- Guides a round locking wedge that holds an attachment onto a loader's quick coupler. Two guides sit one above the other on each wedge.
- Datum: wedge axis. The wedge is 32 mm in diameter and slides lengthwise by hand and spring.
- Face plate: its rear surface lies 26 mm in front of the axis. The guide is welded to it.
- Outer rib: flat, 17 mm to one side of the axis, also there to weld to.
- Inner rib: 63 mm to the other side. Leave it free.
- The guides' middles lie 26 and 66 mm above the point where the locked flange bears on the wedge.
- Load, with the bucket caught in reverse: 24 kN on the wedge at the flange. That puts 40 kN on the lower guide, toward the face plate, and 16 kN on the upper, away from it.
- Mud and grit.
- 600 a year.

The outer rib is only 17 mm from the axis and the wedge takes 16 of that. A closed hole would leave a wall under 1 mm there. So the guide is a fork, open toward the rib, and the rib closes it.

One flat shape in 12 mm S355 does for both heights. It is laser cut and welded in with no machining. The slot is 32.6 mm wide with a round end, which leaves 0.6 mm for paint and grit.

The large load goes toward the face plate. There the fork is only 9.7 mm deep, but it is welded to the plate, which backs it. The slot's round end cups only the half of the wedge that faces away from the rib; beyond the axis its wall runs straight. 40 kN on 12 × 16 mm is 208 MPa, still under the 355 MPa at which S355 yields. The prong on the free side is 19.7 mm deep for the 16 kN that pulls away, and its end is welded to the rib.

The fork ends 10 mm short of the inner rib, with a 15 mm radius on its free corner.

CAD program (CadQuery, mm):

```python
"""Lower wedge guide.

The wedge's axis stands at x = 0, y = 36: y runs to the rear from the front of the face plate.
The outer rib is on the +x side, and z runs along the wedge from the middle of the guide.
"""

import cadquery as cq

LUG_T = 12
COUPLER_T = 10
EAR_T, EAR_XS = 15, (325, 420, 543)
WEDGE_X = 403
WEDGE_W = 36
WEDGE_D = 32

inner, outer, slot = EAR_XS[0] + EAR_T + 10 - WEDGE_X, EAR_XS[1] - WEDGE_X, WEDGE_D + 0.6

# a fork, which the outer rib closes
guide = (
    cq.Workplane("XY")
    .polyline([(inner, COUPLER_T), (outer, COUPLER_T), (outer, 72), (inner, 72)])
    .close()
    .extrude(LUG_T / 2, both=True)
    .edges("|Z")
    .edges("<X and >Y")
    .fillet(15)
)
wedge_slot = (
    cq.Workplane("XY")
    .center(slot / 2, WEDGE_W)
    .slot2D(2 * slot, slot)
    .extrude(LUG_T, both=True)
)

result = guide.cut(wedge_slot)
```
